On deck, a sliding bronze pin keeps an underwater vehicle's emergency weight from falling. At depth the sea pushes the pin back by its piston. This part closes the cylinder, guides the pin and stops it.

Datum: the cylinder's end face; outward is towards the weight.

- Cylinder: stainless, Ø72 outside, Ø50 bore; three M5 threads, 12 deep, equally spaced on Ø61, one of them straight below the pin.
- Pin: Ø15.8, on the cylinder's axis, 15 mm of travel. At rest its Ø24 shoulder must stop 3 mm inside the datum, pressed outward by 120 N.
- Piston: Ø50, its middle 15 mm inside the datum at rest.
- Weight: 17 kg, its side 28 mm outside the datum. It rests on the pin 63 mm outside, with shocks of 5 g.
- Magnet, above the weight: its side 18 mm outside the datum, its underside 24 mm above the pin's axis.
- Seawater must reach the piston freely and drain again.
- No grease, and 6 needed a year.

The pin slides in seawater without grease, so its guide is acetal, which neither corrodes nor seizes on bronze. The cap is turned. Its spigot and Ø16 bore are cut in one chucking, which keeps the pin in line with the cylinder.

The spigot is 3 mm long, and its end is the stop for the pin's shoulder. Outside, the cap is 15 mm thick, which leaves 13 mm to the weight and 3 mm to the magnet. Together they guide the pin over 18 mm.

At 5 g the weight puts about 830 N on the pin. Levered about the piston, that becomes 830 × 78 / 21 = 3.1 kN on the guide, or 11 MPa over 16 × 18 mm, which acetal bears.

Six Ø6 holes on a Ø39 circle let water in and out. They lie outside the Ø24 shoulder, so the resting pin can't cover them. Three M5 screws pass through the rim. Their heads reach 20 mm outside the datum, but with one screw straight below the pin the upper two heads stay 4.5 mm under the magnet.

The part in build123d (millimetres):

```python
"""Latch cap. Guides the pin and stops it; six holes let the sea in to the piston, and drain it.

The pin's axis is z, and y points up. The cylinder's end face, the datum, is at z = 63, and outward is -z."""

import math
from build123d import *

PIN_D = 16
LATCH_D = 72
LATCH_Y = (63, 160)
LATCH_BORE = 50
LATCH_CAP_T, LATCH_CAP_SPIGOT, LATCH_CAP_PCD = 15, 3, 61
CLEARANCE = {3: 3.4, 5: 5.5, 6: 6.6, 8: 9, 10: 11}
SLIP = 0.05
DOWN = (Align.CENTER, Align.CENTER, Align.MAX)
AFT = (1, 0, 0)
STARBOARD = (0, 1, 0)
ABOVE = (0, 0, 1)
BELOW = (0, 0, -1)


def sin(degrees):
    return math.sin(math.radians(degrees))


def cos(degrees):
    return math.cos(math.radians(degrees))


def at(point, axis=ABOVE, x=None):
    """A place whose z points along axis."""
    return Plane(point, x or (STARBOARD if abs(Vector(axis).X) > 0.9 else AFT), axis).location


def circle(pcd, count, z=0, start=0, axis=ABOVE):
    return [at((pcd / 2 * cos(start + 360 * k / count), pcd / 2 * sin(start + 360 * k / count), z), axis) for k in range(count)]


def hole(d, depth):
    """At each current location, down its z."""
    with Locations((0, 0, 1)):
        Cylinder(d / 2, depth + 1, align=DOWN, mode=Mode.SUBTRACT)


def stepped(z, *steps):
    """Corners (r, z) of a run of steps, each (diameter, end) or (first diameter, last diameter, end)."""
    points = []
    for *d, end in steps:
        points += [p for p in ((d[0] / 2, z), (d[-1] / 2, end)) if p not in points]
        z = end
    return points


def turned(outside, inside=None, edge=0.5):
    """Adds a body of revolution about z, with a lead-in chamfer on each square outer corner."""
    ring = outside + (inside or [(0, outside[0][1]), (0, outside[-1][1])])[::-1]
    while ring[0][0] == ring[1][0] == 0:
        ring = ring[1:]
    points = []
    for before, corner, after in zip(ring[-1:] + ring, ring, ring[1:] + ring[:1]):
        corner = Vector(corner)
        back, on = Vector(before) - corner, Vector(after) - corner
        if edge and corner.X > 0 and abs(back.dot(on)) < 1e-6 and on.cross(back).Z > 0 and min(back.length, on.length) > 1.5 * edge:
            points += [corner + back.normalized() * edge, corner + on.normalized() * edge]
        else:
            points.append(corner)
    with BuildSketch(Plane.XZ) as section:
        Polygon(*points, align=None)
    revolve(section.sketch, Axis.Z)


CAP_SCREWS = circle(LATCH_CAP_PCD, 3, LATCH_Y[0] - LATCH_CAP_T, 30, BELOW)

start, end = LATCH_Y[0] - LATCH_CAP_T, LATCH_Y[0] + LATCH_CAP_SPIGOT
with BuildPart() as cap:
    turned(stepped(start, (LATCH_D, LATCH_Y[0]), (LATCH_BORE - SLIP, end)), stepped(start, (PIN_D, end)))
    with Locations(*CAP_SCREWS):
        hole(CLEARANCE[5], LATCH_CAP_T)
    with Locations(*circle(LATCH_BORE - 11, 6, end, 30)):
        Hole(6 / 2)

result = cap.part
```
